- Locks the left reel of a tape cassette until the recorder frees it.
- Datum: the pivot post's axis; x right, y toward the door, z from the cassette's underside.
- Post: 3.2 mm across, shoulder at z 2.3; a boss above starts at z 11.4.
- Reel axis at (-27, 41). Its flange has radius 44.5 and 60 notches, 2.4 wide and 1.5 deep, at z 3.1 to 4.4.
- Seen from above, clockwise turning must be blocked, even when a full 84 g pack is jolted; anticlockwise must ratchet past.
- A release lever, 8 mm wide and centred on x 18, pushes rearward from y 2. A second pawl uses its right half.
- A 0.3 mm wire spring round the post presses toward the door near (8.5, 1.2), at z 9.4, with 1.4 N mm.
- 10 million a year.

The piece turns on a plain post and slides on a lever, so it is acetal, moulded in one vertical pull from a parting at its underside.

A 3.5 mm bore gives 0.3 mm of play on the post. One arm, 1.6 mm wide, reaches the flange and ends in a tip that enters a notch by 1.3 mm. The tip's square face blocks clockwise turning. A ramp on the other side lets the notches push it out.

The second arm bends at (8.5, 1.2) and runs across to the lever, with its rounded end at x 16.3, clear of the other pawl's half. Both arms are 6.7 mm high, from z 2.3 to 9, so the lever finds a face at any point of its swing.

A 1.2 mm peg at the bend takes the spring's leg. It rises to z 14.5, well above the wire, so that the leg cannot ride off.

The part in CadQuery (millimetres):

```python
"""Left pawl."""

import math
import cadquery as cq

RIB = 1.2
DRAFT = 0.6
PLAY, FIT = 0.3, 0.1  # room for what moves, and for what is only located
REEL_X = 45
REEL_Y = 47.5
FLANGE_R = 44.5
TAKEUP = (REEL_X, REEL_Y)
TEETH = 60
NOTCH_DEPTH = 1.5
PAWL = (18, 6.5)
PAWL_KNEE = (9.5, 7.7)
PAWL_END = 2.5
PAWL_TOOTH = 37
PAWL_TIP = 2.7
PAWL_Z = 2.3
PAWL_TOP = 9
PAWL_PEG_TOP = 14.5
ARM = 1.6
POST_D = 3.2


def drafted(profile):
    """Extrudes the profile up to PAWL_TOP, narrowing by the mould's draft."""
    return profile.extrude(PAWL_TOP - PAWL_Z, taper=DRAFT)


def make_right_pawl():
    def in_notch(out, across):
        a = math.radians(PAWL_TOOTH * 360 / TEETH)
        r = FLANGE_R - NOTCH_DEPTH + 2 * FIT + out
        return cq.Vector(
            r * math.cos(a) - across * math.sin(a) + TAKEUP[0] - PAWL[0],
            r * math.sin(a) + across * math.cos(a) + TAKEUP[1] - PAWL[1],
        )

    base = cq.Workplane("XY", origin=(0, 0, PAWL_Z))
    half = ARM / 2

    hub = drafted(base.circle(POST_D / 2 + RIB))

    # arm from the post to the tooth
    tip = in_notch(PAWL_TIP, 0)
    along = tip.normalized()
    side = cq.Vector(-along.y, along.x) * half
    neck = tip - along * half
    arm = drafted(base.polyline([side * -1, neck - side, neck + side, side]).close())

    # tooth with the arm's round end: square face and ramp
    face_top = in_notch(0, -half)
    face_end = in_notch(PAWL_TIP, -half)
    round_mid = tip + ((face_end - tip) + side).normalized() * half
    back = tip + side - along * ARM
    ramp_end = in_notch(PAWL_TIP, PAWL_TIP)
    ramp_top = in_notch(0, 0)
    tooth = drafted(
        base.moveTo(face_top.x, face_top.y)
        .lineTo(face_end.x, face_end.y)
        .threePointArc(round_mid, tip + side)
        .lineTo(back.x, back.y)
        .lineTo(ramp_end.x, ramp_end.y)
        .lineTo(ramp_top.x, ramp_top.y)
        .close()
    )

    # tail from the post to the knee
    knee = cq.Vector(PAWL_KNEE[0] - PAWL[0], PAWL_KNEE[1] - PAWL[1])
    along = knee.normalized()
    side = cq.Vector(along.y, -along.x) * half
    tail = drafted(
        base.polyline(
            [side, knee - along * half + side, knee + along * half - side, side * -1]
        ).close()
    )

    # tail from the knee to its round end
    end_x = PAWL_END - PAWL[0]
    up = cq.Vector(0, half)
    bend_mid = knee + (side + up).normalized() * half
    start = knee + side - along * ARM
    bend = knee + side
    tail_end = drafted(
        base.moveTo(start.x, start.y)
        .lineTo(bend.x, bend.y)
        .threePointArc(bend_mid, knee + up)
        .lineTo(end_x, knee.y + half)
        .threePointArc((end_x - half, knee.y), (end_x, knee.y - half))
        .lineTo(knee.x + ARM, knee.y - half)
        .close()
    )

    # peg for the spring, higher than its leg can rise or tilt
    peg = (
        cq.Workplane("XY", origin=(knee.x, knee.y, PAWL_TOP))
        .circle(RIB / 2)
        .extrude(PAWL_PEG_TOP - PAWL_TOP)
    )
    bore = cq.Workplane("XY").circle((POST_D + PLAY) / 2).extrude(PAWL_TOP + 1)

    return hub.union(arm).union(tooth).union(tail).union(tail_end).union(peg).cut(bore)


result = make_right_pawl().mirror("YZ")
```
